A robot's forearm is moved by this lever, which swings through 145° on the shoulder axis and also carries the forearm's ballast; 500 a year are made by a shop whose foundry pours no iron over 60 mm thick. From the shoulder axis and the robot's mid-plane (x forward, y left, z up, in mm), a reducer's Ø300 output meets it at y = 150 with twelve M16 on Ø250, a Ø160 bearing bore sits on it from y = 92 to 112, and a link 64 wide, centred on y = 62, pulls steadily with up to 34 kN on a Ø60 pin at x = −475, z = 0. Behind the pin it holds two side weights of about 118 kg, each on M20 screws at (−725, −38) and (−546, −42) against faces at y = ±219, and as many 25 mm steel ballast plates as will fit; the drive's peak is 13.5 kNm. Seen from the lever, the link rises from its pin, anywhere from 55° back to 60° forward. The pin's Ø116 head seats at y = 132 with three M8 on Ø88. A Ø16 pin at x = −125, z = 0 locates the reducer, whose spent grease comes out at x = 134, z = 0. An end-stop buffer, 44 × 144, sits on top at z = 160, on two M8 at x = −550, y = −10 and −110.

The shape joins a hub, a fork and a ballast box, and the loads reverse, so it is one sand casting in ductile iron, milled from each side.

The reducer bolts to a plate 34 mm thick at its seat, which gives the M16 threads two diameters. A hollow spigot on its inner side carries the bearing.

The link runs in a 70 mm slot, 3 mm clear on each side. The pin is held on both sides, in walls 27 and 35 mm thick. With half of 34 kN on the thinner one, the pressure is 17,000 / (60 × 27) = 10.5 MPa.

A solid ballast block would be far over 60 mm thick. It is cored from both sides instead, leaving outer walls of 22 to 51 mm. The right pocket is 215 mm deep and takes eight plates; the left is 90 mm deep and takes three. Two M16 threads in each floor hold the stack. Bosses run out to y = ±219 for the side weights.

The part in FreeCAD (millimetres):

```python
"""Crank."""

import math

import FreeCAD as App
import Part
from FreeCAD import Vector

CRANK_LENGTH = 475
HUB_END = 156
CARRIER_Y = 150
FORK_IN = (27, 97)
FORK_OUT = (0, 132)
PITCH = {3: 0.5, 4: 0.7, 6: 1, 8: 1.25, 10: 1.5, 12: 1.75, 16: 2, 20: 2.5}
DRILL_POINT = 118
LEAD_IN = 0.8
RING_PRESS = 0.02  # the spigot is this much over the bearing's bore
GREASE_D = 10
GREASE_WAY, MARK = 6, (3, 1.5)  # a drilled grease way; a zero mark's diameter and depth
DRAFT = 1  # of cast walls, from the parting
LARGE_DOWEL = (16, 40)


def sin(degrees):
    return math.sin(math.radians(degrees))


def cos(degrees):
    return math.cos(math.radians(degrees))


def lean(depth):
    """How far a cast wall has drawn in at this distance from the parting."""
    return abs(depth) * sin(DRAFT) / cos(DRAFT)


def polar(circle, angles, centre=(0, 0)):
    return [(centre[0] + circle / 2 * cos(a), centre[1] + circle / 2 * sin(a)) for a in angles]


def bolt_ring(circle, count, start=0, centre=(0, 0)):
    return polar(circle, [start + 360 * k / count for k in range(count)], centre)


def way(side):
    return Vector(*[(axis == side[-1]) * (-1 if side[0] == "-" else 1) for axis in "XYZ"])


def point(side, level, spot):
    """A spot on a plane square to an axis is (y, z), (x, z) or (x, y)."""
    u, v = spot
    return Vector(*{"X": (level, u, v), "Y": (u, level, v), "Z": (u, v, level)}[side[-1]])


def facing(side, level, spot=(0, 0)):
    """A place whose z points toward side."""
    return App.Placement(point(side, level, spot), App.Rotation(Vector(0, 0, 1), way(side)))


def outline(points):
    """Each corner (u, v, size) as its one to three points: a size over 0 is a radius, one under 0 a chamfer."""
    out = []
    for k, p in enumerate(points):
        here, size = Vector(p[0], p[1], 0), p[2] if len(p) > 2 else 0
        back, on = [(Vector(q[0], q[1], 0) - here).normalize() for q in (points[k - 1], points[(k + 1) % len(points)])]
        half = back.getAngle(on) / 2
        if size > 0:
            leg = size / math.tan(half)
            out.append([here + back * leg, here + (back + on).normalize() * (size / math.sin(half) - size), here + on * leg])
        else:
            out.append([here - back * size, here - on * size] if size else [here])
    return out


def belt(wheels):
    """The outline drawn taut, anticlockwise, round circles (u, v, radius); a radius under 0 is a hollow."""
    normals = [math.degrees(math.atan2(b[1] - a[1], b[0] - a[0]) - math.acos((a[2] - b[2]) / math.dist(a[:2], b[:2])))
               for a, b in zip(wheels, wheels[1:] + wheels[:1])]
    stops = []
    for k, (u, v, r) in enumerate(wheels):
        turn = (normals[k] - normals[k - 1]) % 360 - 360 * (r < 0)
        stops.append([Vector(u + r * cos(a), v + r * sin(a), 0) for a in (normals[k - 1] + turn * f for f in (0, 0.5, 1))])
    return stops


def inset(stops, distance):
    """An anticlockwise outline drawn in by a distance."""
    out = []
    for k, stop in enumerate(stops):
        if len(stop) == 3:
            centre = Part.Circle(*stop).Center
            hollow = (stop[1] - stop[0]).cross(stop[2] - stop[1]).z < 0
            out.append([p + (centre - p).normalize() * (-distance if hollow else distance) for p in stop])
        else:
            here = stop[0]
            back = (stops[k - 1][-1] - here).normalize()
            on = (stops[(k + 1) % len(stops)][0] - here).normalize()
            half = back.getAngle(on) / 2
            out.append([here + (back + on).normalize() * (distance / math.sin(half))])
    return out


def lifted(stops, y):
    """The outline's points in space, on the plane square to Y at this level."""
    return [[Vector(p.x, y, p.y) for p in stop] for stop in stops]


def chain(stops):
    """A face through stops of one point, two (a line) or three (an arc), joined by lines."""
    edges = []
    for stop, following in zip(stops, stops[1:] + stops[:1]):
        if len(stop) == 3:
            edges.append(Part.Arc(*stop).toShape())
        elif len(stop) == 2:
            edges.append(Part.makeLine(*stop))
        edges.append(Part.makeLine(stop[-1], following[0]))
    return Part.Face(Part.Wire(edges))


def prism(start, end, stops):
    """Extrudes the outline along Y."""
    return chain(lifted(stops, start)).extrude(Vector(0, end - start, 0))


def drafted(wide, end, stops, edge=0):
    """A cast wall along Y: it has the outline's size at the level "wide", and draft from there. Rounds the edges of its end."""
    foot, head = lifted(stops, wide), lifted(inset(stops, lean(end - wide)), end)
    if end < wide:
        foot, head = head, foot  # built upward, so that the shell's faces point outward
    faces = [chain(foot), chain(head)]
    for k, (a, b) in enumerate(zip(foot, head)):
        if len(a) == 3:
            centre = Part.Circle(*a).Center
            first, middle = a[0] - centre, a[1] - centre
            slope = Part.makeLine(a[0], b[0])
            faces.append(slope.revolve(centre, first.cross(middle).normalize(), 2 * math.degrees(first.getAngle(middle))))
        following = (k + 1) % len(foot)
        faces.append(Part.Face(Part.makePolygon([a[-1], foot[following][0], head[following][0], b[-1], a[-1]])))
    body = Part.Solid(Part.Shell(faces))
    if edge:
        rim = [e for e in body.Edges if all(abs(v.Y - end) < 1e-3 for v in e.Vertexes)]
        body = body.makeFillet(edge, rim)
    return body


def drafted_disc(wide, end, d, spot):
    return Part.makeCone(d / 2, d / 2 - lean(end - wide), abs(end - wide), point("Y", wide, spot), Vector(0, end - wide, 0))


def revolved(profile):
    """A solid about z from corners (radius, height, size)."""
    return chain(lifted(outline(profile), 0)).revolve(Vector(0, 0, 0), Vector(0, 0, 1), 360)


def turned(profile, side="+Z", spots=((0, 0),), level=0):
    body = revolved(profile)
    bodies = []
    for spot in spots:
        placed = body.copy()
        placed.Placement = facing(side, level, spot)
        bodies.append(placed)
    return bodies


def tap_drill(d):
    return {8: 6.8, 12: 10.2}.get(d, d - PITCH[d])


def hole_profile(kind, d, depth):
    r = d / 2
    if kind in ("tap", "dowel", "blind"):
        core, floor = (tap_drill(d) / 2, depth + 3 * PITCH[d]) if kind == "tap" else (r, depth)
        pilot = [(core, -depth), (core, -floor)] * (kind == "tap")
        return [(0, 1), (r, 1), (r, -depth), *pilot, (0, -floor - core / math.tan(math.radians(DRILL_POINT / 2)))]
    if kind == "seat":
        return [(0, 1), (r + LEAD_IN, 1), (r + LEAD_IN, 0), (r, -LEAD_IN), (r, -depth), (0, -depth)]
    floor = depth + (kind == "tap through")
    return [(0, -floor), (r, -floor), (r, 1), (0, 1)]


# Holes are (kind, side, level, spots, d, depth)
def both_sides(kind, level, spots, d, depth):
    return [(kind, "-Y", -level, spots, d, depth), (kind, "+Y", level, spots, d, depth)]


def dowel_holes(side, level, spots, dowel):
    return ("dowel", side, level, spots, dowel[0], dowel[1] / 2 + 1)


def zero_mark(side, level, *spots):
    """A dot that lines up with one on the robot's frame when the lever is level."""
    return ("blind", side, level, list(spots), *MARK)


def grease_port(side, level, spot, length):
    """The thread for a nipple or plug, and the way behind it."""
    return [("tap", side, level, [spot], GREASE_D, 12), ("blind", side, level, [spot], GREASE_WAY, length)]


HUB_INNER_END = 112
CARRIER_D, CARRIER_CIRCLE = 300, 250  # the output of a size 550 reducer; its twelve M16 grip 24 kN m
CARRIER_SPOTS, CARRIER_DOWEL_AT, CARRIER_WAY_AT, OUTLET_Y = bolt_ring(CARRIER_CIRCLE, 12, 15), [(-CARRIER_CIRCLE / 2, 0)], [(CARRIER_D / 2 - 16, 0)], 133
CRANK_TOP = 160
BUFFER_AT = (-550, -60)


def hub_holes(side, sign, radius):
    """The dowel hole for the reducer, and the way by which grease that has passed the reducer leaves at the hub's rim."""
    rim = radius - CARRIER_WAY_AT[0][0] + GREASE_WAY / 2
    return [*grease_port("+X", radius, (sign * OUTLET_Y, 0), rim), ("blind", side, sign * CARRIER_Y, CARRIER_WAY_AT, GREASE_WAY, CARRIER_Y - OUTLET_Y + GREASE_WAY / 2),
            dowel_holes(side, sign * CARRIER_Y, CARRIER_DOWEL_AT, LARGE_DOWEL)]


CRANK_PLATE_Y, CRANK_BLOCK_Y, CRANK_BOX_Y, CRANK_SPIGOT, CRANK_HUB_R = 116, 215, -150, (160 + RING_PRESS, 92), 165
BUFFER_BOLTS = [(0, -50), (0, 50)]
PIN_AT = [(-CRANK_LENGTH, 0)]
WEIGHT_SPOTS = [(-725, -38), (-546, -42)]
CRANK_BLOCK = [(-884, 236, 25), (-912, -46, 30), (-790, -114, 30), (-536, -114, 18), (-536, 127, 18), (-660, 236, 18)]
CRANK_POCKET = [(-836, 208, 12), (-860, -32, 12), (-764, -86, 12), (-564, -86, 10), (-564, 115, 12), (-670, 208, 12)]
FILLER_SPOTS = [(-715, 140), (-625, 40)]
FILLERS = {"-Y": FORK_OUT[0], "+Y": FORK_IN[1] + 28}


def pin_holes():
    return [("seat", "+Y", FORK_OUT[1], PIN_AT, 60, FORK_OUT[1] - FORK_IN[1] + 1), ("seat", "-Y", FORK_OUT[0], PIN_AT, 60, FORK_IN[0] - FORK_OUT[0] + 1),
            ("tap", "+Y", FORK_OUT[1], bolt_ring(88, 3, 90, PIN_AT[0]), 8, 16)]


CRANK_CARRIER_SEAT = ("seat", "+Y", HUB_END, [(0, 0)], CARRIER_D, HUB_END - CARRIER_Y)
CRANK_CAP_WELL = ("recess", "+Y", HUB_END, PIN_AT, 120, HUB_END - FORK_OUT[1])
CRANK_CARRIER_TAPS = ("tap through", "+Y", CARRIER_Y, CARRIER_SPOTS, 16, CARRIER_Y - CRANK_PLATE_Y)
CRANK_WEIGHT_TAPS = both_sides("tap", CRANK_BLOCK_Y + 4, WEIGHT_SPOTS, 20, 40)
CRANK_STOP_TAPS = ("tap", "+Z", CRANK_TOP, [(BUFFER_AT[0] + u, BUFFER_AT[1] + v) for u, v in BUFFER_BOLTS], 8, 22)
CRANK_FILLER_TAPS = [("tap through", side, floor, FILLER_SPOTS, 16, 28) for side, floor in FILLERS.items()]
CRANK_HUB_HOLES = hub_holes("+Y", 1, CRANK_HUB_R)
CRANK_MARK = zero_mark("+Z", CRANK_HUB_R - lean(146 - CRANK_PLATE_Y), (0, 146))
CRANK_PIN_HOLES = pin_holes()
CRANK_HOLES = [CRANK_CARRIER_SEAT, CRANK_CAP_WELL, *CRANK_PIN_HOLES, CRANK_CARRIER_TAPS, *CRANK_WEIGHT_TAPS, *CRANK_FILLER_TAPS, CRANK_STOP_TAPS, *CRANK_HUB_HOLES, CRANK_MARK]


def crank_casting():
    spigot, spigot_y = CRANK_SPIGOT
    top = CRANK_TOP + lean(CRANK_PLATE_Y - BUFFER_AT[1]) + 1
    box = outline([(-600, -110), (-348, -110, 30), (-348, 84, 30), (-464, top, 30), (-600, top)])
    part = drafted(CRANK_PLATE_Y, CRANK_BOX_Y, box, edge=8).fuse(drafted(CRANK_PLATE_Y, HUB_END, box))
    buffer_y = BUFFER_AT[1] - 100
    part = part.cut(Part.makeBox(170, FORK_IN[0] - buffer_y, top + 1 - CRANK_TOP, Vector(-610, buffer_y, CRANK_TOP)))
    block = outline(CRANK_BLOCK)
    part = part.fuse(drafted(CRANK_PLATE_Y, -CRANK_BLOCK_Y, block, edge=8).fuse(drafted(CRANK_PLATE_Y, CRANK_BLOCK_Y, block, edge=8)))
    part = part.fuse(drafted(CRANK_PLATE_Y, HUB_END, belt([(0, 0, CRANK_HUB_R), (-400, 10, 110), (-250, -400, -295)])))
    part = part.fuse(turned([(62, HUB_END - 10), (62, spigot_y), (spigot / 2, spigot_y, -LEAD_IN), (spigot / 2, HUB_INNER_END), (86, HUB_INNER_END), (86.5, HUB_END - 10)], "+Y"))
    part = part.removeSplitter()
    # the link's slot, and the well for its pin's nut
    part = part.cut(prism(*FORK_IN, outline([(-300, -78), (-535, -78, 40), (-930, 108), (-930, 300), (-300, 300)])))
    part = part.cut(prism(FORK_IN[0] + 5, CRANK_PLATE_Y, outline([(-300, -78), (-538, -78), (-538, 300), (-300, 300)])))
    part = part.cut(drafted_disc(CRANK_BOX_Y - 1, FORK_OUT[0], 110, PIN_AT[0]))
    part = part.cut(prism(CRANK_BOX_Y + 40, FORK_OUT[0], outline([(-540, -68, 15), (-392, -68, 15), (-392, 62, 15), (-478, 120, 15), (-540, 120, 10)])))
    part = part.fuse(Part.makeCylinder(146 / 2, CRANK_PLATE_Y + 5 - FORK_IN[1], point("Y", FORK_IN[1], PIN_AT[0]), Vector(0, 1, 0)))
    part = part.removeSplitter()
    part = part.cut(prism(FILLERS["-Y"], FILLERS["+Y"], outline([(-853, 38, 6), *CRANK_POCKET[1:3], (-586, -86, 4)])))
    (x, z), front = WEIGHT_SPOTS
    for sign, floor in zip((-1, 1), FILLERS.values()):
        part = part.cut(prism(floor, sign * (CRANK_BLOCK_Y + 1), outline(CRANK_POCKET)))
        foot, end = sign * 140, sign * (CRANK_BLOCK_Y + 4)
        for boss in (drafted(foot, end, belt([(x, z, 26), (x - 22, z - 42, 15)])), drafted_disc(foot, end, 44, front), drafted_disc(foot, end, 24, (-715, 219))):
            part = part.fuse(boss)
    return part.removeSplitter()


def make_crank():
    part = crank_casting()
    for kind, side, level, spots, d, depth in CRANK_HOLES:
        part = part.cut(turned(hole_profile(kind, d, depth), side, spots, level))
    return part.removeSplitter()


result = make_crank()
Part.show(result)
```
